A mobile robot base has its switch, fuse, charging socket and lamp on a narrow panel beside the deck. 200 panels a year are needed. Datum: robot centre, x toward the panel.

- Sits in a hexagonal rebate 319.6 across flats, corners R11.3, 3.04 deep, flush. The body's inner wall is at x = 156.5.
- Meets the deck on a centreline along x = 103 to y = ±112.7, then to (93.6, ±118.1), then out square to the ±60° flats; bends R5.
- M4 threads at (152.4, ±88) and (102.8, ±119.1).
- Toggle switch: 6 mm bush, key groove 0.96 x 0.45, case 13.2 x 12.2.
- Fuse holder: 12 mm thread with a flat 5.4 from its axis, nut 15 across flats.
- Charging socket: 16 mm thread, nut 18 across flats. Lamp: 8 mm thread, nut 10 across flats.
- Cable grommet, groove root 20 across, centred at (156.5, -66), fitted from the edge.
- Switch and fuse holder mustn't turn when handled.

Everything here is a hole or an edge in one plane, so the panel is laser cut from 5052-H32 sheet, 3.04 mm thick to lie flush, then deburred and anodised.

Fuse holder, charging socket and switch stand in a row at x = 140, with the lamp behind the fuse at x = 121. Their nuts need room. Fuse and socket are 23 mm apart; their nuts reach 8.7 and 10.4 mm at the corners, so at least 3.9 mm stays free between them. The socket's nut also clears the body's wall by about 6 mm.

The holes for these four parts are 0.2 mm larger than their threads. The laser leaves a key 0.76 mm wide in the switch's hole and a flat 5.5 mm from the centre in the fuse holder's, so both are kept from turning without an extra part. The outline leaves 0.3 mm to the rebate and to the deck. Four 4.5 mm holes take the M4 screws, and a notch open to the edge takes the grommet.

CAD program (FreeCAD, mm):

```python
"""Control panel."""

import math
import FreeCAD as App
import Part
from FreeCAD import Vector

RIM_AF = 325
PLATE_T = 3.04
PLATE_AF, PLATE_R, PLATE_GAP = 319, 11, 0.3
CORNER_SCREW_R = 176
SEAM_X, SEAM_R = 103, 5
SEAM_SCREWS, SEAM_OFFSET, SEAM_EAR = (143.7, 154.5), 29.5, 7.5  # from the centre toward the ±60° flats, aside from that line, and sideways from the screws to the seam's last stretch
M4_CLEAR = 4.5
GROMMET_NOTCH = 20
GROMMET_INSET = 3
PANEL_GROMMET = (0, -66)
SWITCH_AT, FUSE_AT, CHARGE_AT, LAMP_AT = (140, 68), (140, 46), (140, 23), (121, 46)
PANEL_PLAY = 0.2
SWITCH_D = 6
SWITCH_KEYWAY, FUSE_FLAT = (0.45, 0.96), 5.4  # a key and a flat in the panel keep switch and fuse holder from turning
FUSE_THREAD = 12
CHARGE_D = 16
LAMP_D = 8


def polar(angle, out, aside=0):
    """A place in plan: so far out toward that angle, and so far to its left."""
    c, s = math.cos(math.radians(angle)), math.sin(math.radians(angle))
    return (out * c - aside * s, out * s + aside * c)


CORNER_SCREWS = [polar(30 + 60 * k, CORNER_SCREW_R) for k in range(6)]
PANEL_SEAM_SCREWS = [polar(60 * side, SEAM_SCREWS[1], -side * SEAM_OFFSET) for side in (-1, 1)]
PANEL_SCREWS = [p for p in CORNER_SCREWS if p[0] > SEAM_X] + PANEL_SEAM_SCREWS
GROMMET_AT = PLATE_AF / 2 - GROMMET_INSET


def prism(points):
    corners = [Vector(x, y, 0) for x, y in points]
    return Part.Face(Part.makePolygon(corners + corners[:1])).extrude(Vector(0, 0, PLATE_T))


def upright_edges(shape):
    return [e for e in shape.Edges if e.BoundBox.ZLength > PLATE_T / 2]


def hexagon(across, corner):
    radius = across / 2 / math.cos(math.radians(30))
    outline = prism([polar(30 + 60 * k, radius) for k in range(6)])
    return outline.makeFillet(corner, upright_edges(outline))


def panel_side(gap):
    """The plan on the panel's side of the seam, which bends between the two screws at each end."""
    level = sum(SEAM_SCREWS) / 2 - gap
    knee = (SEAM_X - gap, (level - (SEAM_X - gap) / 2) / math.sin(math.radians(60)))
    ear = polar(60, level, SEAM_EAR - SEAM_OFFSET + gap)
    half = [knee, ear, polar(60, RIM_AF, SEAM_EAR - SEAM_OFFSET + gap)]
    side = prism([(x, -y) for x, y in half[::-1]] + half + [(RIM_AF, 0)])
    # the knees stay sharp
    bends = [e for e in upright_edges(side) if abs(e.CenterOfMass.x - ear[0]) < 0.01]
    return side.makeFillet(SEAM_R - gap, bends)


def hole(at, d):
    return Part.makeCylinder(d / 2, PLATE_T, Vector(at[0], at[1], 0))


def grommet_notch():
    block = Part.makeBox(GROMMET_NOTCH, GROMMET_NOTCH, PLATE_T, Vector(0, -GROMMET_NOTCH / 2, 0))
    return hole((0, 0), GROMMET_NOTCH).fuse(block).removeSplitter()


def grommet_place(face, along):
    turn = App.Rotation(Vector(0, 0, 1), face)
    return App.Placement(turn.multVec(Vector(GROMMET_AT, along, 0)), turn)


panel = hexagon(PLATE_AF, PLATE_R).common(panel_side(-PLATE_GAP / 2))

notch = grommet_notch().transformed(grommet_place(*PANEL_GROMMET).toMatrix())

key_width = SWITCH_KEYWAY[1] - PANEL_PLAY
key = Part.makeBox(
    SWITCH_D, key_width, PLATE_T,
    Vector(SWITCH_AT[0] + (SWITCH_D + PANEL_PLAY) / 2 - SWITCH_KEYWAY[0], SWITCH_AT[1] - key_width / 2, 0),
)
switch_hole = hole(SWITCH_AT, SWITCH_D + PANEL_PLAY).cut(key)

flat = Part.makeBox(
    FUSE_FLAT, FUSE_THREAD, PLATE_T,
    Vector(FUSE_AT[0] + FUSE_FLAT + PANEL_PLAY / 2, FUSE_AT[1] - FUSE_THREAD / 2, 0),
)
fuse_hole = hole(FUSE_AT, FUSE_THREAD + PANEL_PLAY).cut(flat)

cutouts = [notch, switch_hole, fuse_hole]
cutouts += [hole(at, M4_CLEAR) for at in PANEL_SCREWS]
cutouts += [hole(at, d + PANEL_PLAY) for at, d in ((CHARGE_AT, CHARGE_D), (LAMP_AT, LAMP_D))]
for cutout in cutouts:
    panel = panel.cut(cutout)

result = panel
Part.show(result)
```
